A warehouse robot has a rubber bumper round each end, outside a thin plastic shell. Behind the middle of the bumper something firm must pass a bump into the floor plate. It must come off with hand tools, because the battery slides out at the rear; both ends take the same piece.

Datum: on the floor plate's top, at the middle of the end, 0.5 mm behind the shell.

- Fixed steel bars, 20 mm high, back the corners and end 136 mm to each side.
- The plate has M5 threads 12 mm in, at the middle and 100 mm to each side.
- The bumper's plug, 8 mm across, comes through 75 mm to the right, seen from outside the robot, 10 mm up.
- A camera bracket stands 31 mm in.
- Bumps: a laden robot of 780 kg at 0.08 m/s, cushioned by the rubber.

Quantity: 600 a year.

A length of standard S235 angle, 20 x 20 x 3 mm, has both faces that are needed: an upright one behind the bumper and a flat one on the floor. It is sawn to 270 mm, which fills the gap between the corner bars with 1 mm free at each end.

The upright leg is as high as the bars, so the bumper finds an even backing along its whole length. A push on it goes through the flat leg into three M5 screws, whose heads face up.

The plug passes through a 10 mm hole with 1 mm of play all round. Apart from this hole and the three for the screws, nothing is machined. Zinc plating suits a part that is taken off and handled.

The model, in CadQuery:

```python
"""Sill. Backs the middle of a bumper. It is screwed down, since the battery slides out here."""

import cadquery as cq

BUMPER_H = 20
SILL_T, SILL_L, SILL_HOLES = 3, 270, [(x, 12) for x in (-100, 0, 100)]
BUMPER_LEAD_X = 75
BUMPER_PLUG = 8
CLEAR = {3: 3.4, 4: 4.5, 5: 5.5, 6: 6.6, 8: 9, 10: 11}

SILL_PLUG = (BUMPER_LEAD_X, 0, BUMPER_H / 2)

sill = (
    cq.Workplane("YZ")
    .polyline([
        (0, 0),
        (BUMPER_H, 0),
        (BUMPER_H, SILL_T),
        (SILL_T, SILL_T),
        (SILL_T, BUMPER_H),
        (0, BUMPER_H),
    ])
    .close()
    .extrude(SILL_L / 2, both=True)
)
screw_holes = cq.Workplane("XY").pushPoints(SILL_HOLES).circle(CLEAR[5] / 2).extrude(SILL_T)
plug_hole = cq.Workplane("XZ", origin=SILL_PLUG).circle((BUMPER_PLUG + 2) / 2).extrude(-SILL_T)

result = sill.cut(screw_holes).cut(plug_hole)
```
